Two of these stand in a cupboard and carry a nest of three small shelves between them. 240 a year.

The cupboard is 284 mm high. Its floor and ceiling each have a slot for the partition, 9.2 mm wide and 6 mm deep. Measured from the partition's front edge, the slots begin at 8 mm, with ends rounded to 3.5 mm, and run back to the rear panel at 397 mm. The slot ends must not show.

The shelves are 12 mm thick, one at mid-height and one 74 mm above and below it. They run the full depth and enter the partition by 3 mm. Two of them carry a drawer of about 4 kg. The ceiling also rests on the partition, with up to 370 N. The neighbouring walls have upright grain, and moisture runs from 8 to 12%.

Loads are small: a shelf end brings about 20 N, and the ceiling's 370 N is spread along the whole edge. A 9 mm cedar board is enough and fits the slots. Its grain stands upright like that of the walls, so it keeps its height.

A tongue, 6 mm high, runs along the top and bottom edges. It starts 16 mm behind the front, and the shoulder before it covers the slot's round end, which begins at 8 mm. The inner corners keep a 3.5 mm radius from the router; the slot has room for it there.

Three housings, 12.2 mm wide and 3 mm deep, cross one face only and leave 6 mm of wood. They lie evenly about mid-height, so the same piece turned over serves the other side of the nest.

The part in CadQuery (millimetres):

```python
"""Partition. Its shoulders hide the round ends of the slots in the cupboard's floor and ceiling; the housed face is +x."""

import cadquery as cq

DEPTH = 475
HEIGHT = 500
BOARD = 21
SHELF_TOP = 195
FIT, CORNER_R = 0.2, 3.5  # play in glued joints, radius of routed corners
HOUSING = 6
PLY = 6
FRONT, REAR = -DEPTH / 2, DEPTH / 2 - PLY
CEILING = HEIGHT - BOARD
CUPBOARD_H = CEILING - SHELF_TOP
PARTITION = 9
NEST_INSET, NEST_SHELF, SHOULDER = 72, 12, 16  # the nest is set back so that its drawers' pulls clear the cupboard's sliding doors
NEST_Y = FRONT + NEST_INSET
NEST_D = REAR - NEST_Y
NEST_PITCH = (CUPBOARD_H + NEST_SHELF) / 4
NEST_HOUSING = PARTITION / 3

housings = (
    cq.Workplane("YZ", origin=(PARTITION / 2, 0, 0))
    .rarray(1, NEST_PITCH, 1, 3)
    .rect(2 * NEST_D, NEST_SHELF + FIT)
    .extrude(-NEST_HOUSING)
)
partition = (
    cq.Workplane("YZ", origin=(-PARTITION / 2, 0, 0))
    .moveTo(0, -CUPBOARD_H / 2)
    .lineTo(0, CUPBOARD_H / 2)
    .lineTo(SHOULDER - CORNER_R, CUPBOARD_H / 2)
    .tangentArcPoint((CORNER_R, CORNER_R))
    .lineTo(SHOULDER, CUPBOARD_H / 2 + HOUSING)
    .lineTo(NEST_D, CUPBOARD_H / 2 + HOUSING)
    .lineTo(NEST_D, -CUPBOARD_H / 2 - HOUSING)
    .lineTo(SHOULDER, -CUPBOARD_H / 2 - HOUSING)
    .lineTo(SHOULDER, -CUPBOARD_H / 2 - CORNER_R)
    .tangentArcPoint((-CORNER_R, CORNER_R))
    .close()
    .extrude(PARTITION)
    .cut(housings)
)

result = partition
```
